Between a winch's motor plate and its drum, something must cover the shaft coupling and carry the drum's inner bearing. Distances are from the plate's face, toward the drum.

- The plate is 9.5 mm thick with a 38 mm pilot bore. The gearmotor's own spigot fills 3 mm of that bore from the far side.
- Four M5 screws come through gearmotor and plate on a 48 mm square, and reach 12.5 mm past the face. Two M4 screws at ±36 mm reach 10.5 mm, and must hold the part while the gearmotor is off.
- The coupling is 25 mm across and must pass through.
- The bearing is a 6002: 32 mm outside, 9 mm wide, its inner end at 41.5 mm.
- The turning drum starts at 34.5 mm. Its end has a recess 48 mm across, with its floor at 52.5 mm.
- Radial load on the bearing: 120 N in a snatch.

Four a year; spray.

Everything here is round and must share one axis, so the part is turned from aluminium bar. Bore and bearing seat are cut in one chucking, from the nose's end. The spigot is on the other end, so the part is then turned round and clocked on the bore before the spigot and the face beside it are cut; that keeps all three true to each other.

A 37.96 mm spigot, 4 mm long, centres it in the plate and stays clear of the gearmotor's spigot. The body is 84 mm across, which leaves 4 mm of metal outside the M4 threads. It ends at 32.5 mm, 2 mm short of the drum.

From there a 44 mm nose reaches into the drum's recess, with 2 mm of room around it and at its end. The bearing so sits inside the drum, close to the rope's load, and the shaft stays short. Its seat is 31.98 mm for a press fit, and a 29 mm bore behind it leaves a 1.5 mm shoulder for the outer ring. The same bore passes the coupling with 2 mm to spare all round.

The model, in OpenSCAD:

```openscad
// Bearing housing. It covers the coupling, and its nose holds the bearing inside the drum.
//
// Z points toward the drum and is zero at the drum's middle; the plate's face is at Z = -71.5.

$fn = 96;
eps = 0.6;

PITCH = [[4, 0.7], [5, 0.8]];
TAP_DRILL = [[4, 3.3], [5, 4.2]];
PLATE_Y = -81;
PLATE_T = 9.5;
PILOT_D = 38;
MOTOR_SCREWS = [for (x = [-24, 24], y = [-24, 24]) [x, y]];
HOUSING_D = 84;
HOUSING_TO = -39;
HOUSING_SCREW_X = [-36, 36];
HOUSING_BORE = 29;
SPIGOT_L = 4;
NOSE_D = 44;
BEARING_Y = -30;
BEARING_D = 32;
BEARING_W = 9;

HOUSING_FROM = PLATE_Y + PLATE_T;
NOSE_TO = BEARING_Y + BEARING_W;
SPIGOT_D = PILOT_D - 0.04;
SPIGOT_FROM = HOUSING_FROM - SPIGOT_L;
HOUSING_OUTLINE = [
    [SPIGOT_D - 1, SPIGOT_FROM],
    [SPIGOT_D, SPIGOT_FROM + 0.5],
    [SPIGOT_D, HOUSING_FROM],
    [HOUSING_D - 1, HOUSING_FROM],
    [HOUSING_D, HOUSING_FROM + 0.5],
    [HOUSING_D, HOUSING_TO - 1],
    [HOUSING_D - 2, HOUSING_TO],
    [NOSE_D, HOUSING_TO],
    [NOSE_D, NOSE_TO - 1],
    [NOSE_D - 2, NOSE_TO]
];
SEAT_D = BEARING_D - 0.02;
HOUSING_SEAT = [
    [SEAT_D + 1, NOSE_TO],
    [SEAT_D, NOSE_TO - 0.5],
    [SEAT_D, BEARING_Y],
    [HOUSING_BORE, BEARING_Y]
];

// Revolves an outline of [diameter, z] about Z.
module lathe(points) {
    rotate_extrude($fn = 192)
        polygon([for (p = points) [p[0] / 2, p[1]]]);
}

// Cutter for a blind tapped hole going up from z = 0, with its thread and drill point.
module tapped(m, thread) {
    r = lookup(m, TAP_DRILL) / 2;
    deep = thread + ceil(3 * lookup(m, PITCH));
    rotate_extrude()
        polygon([
            [0, -eps],
            [m / 2, -eps],
            [m / 2, thread],
            [r, thread],
            [r, deep],
            [0, deep + 0.6 * r]
        ]);
}

difference() {
    lathe(concat([[HOUSING_BORE, SPIGOT_FROM]], HOUSING_OUTLINE, HOUSING_SEAT));

    for (p = MOTOR_SCREWS)
        translate([p[0], p[1], HOUSING_FROM])
            tapped(5, 15);

    for (x = HOUSING_SCREW_X)
        translate([x, 0, HOUSING_FROM])
            tapped(4, 13);
}
```
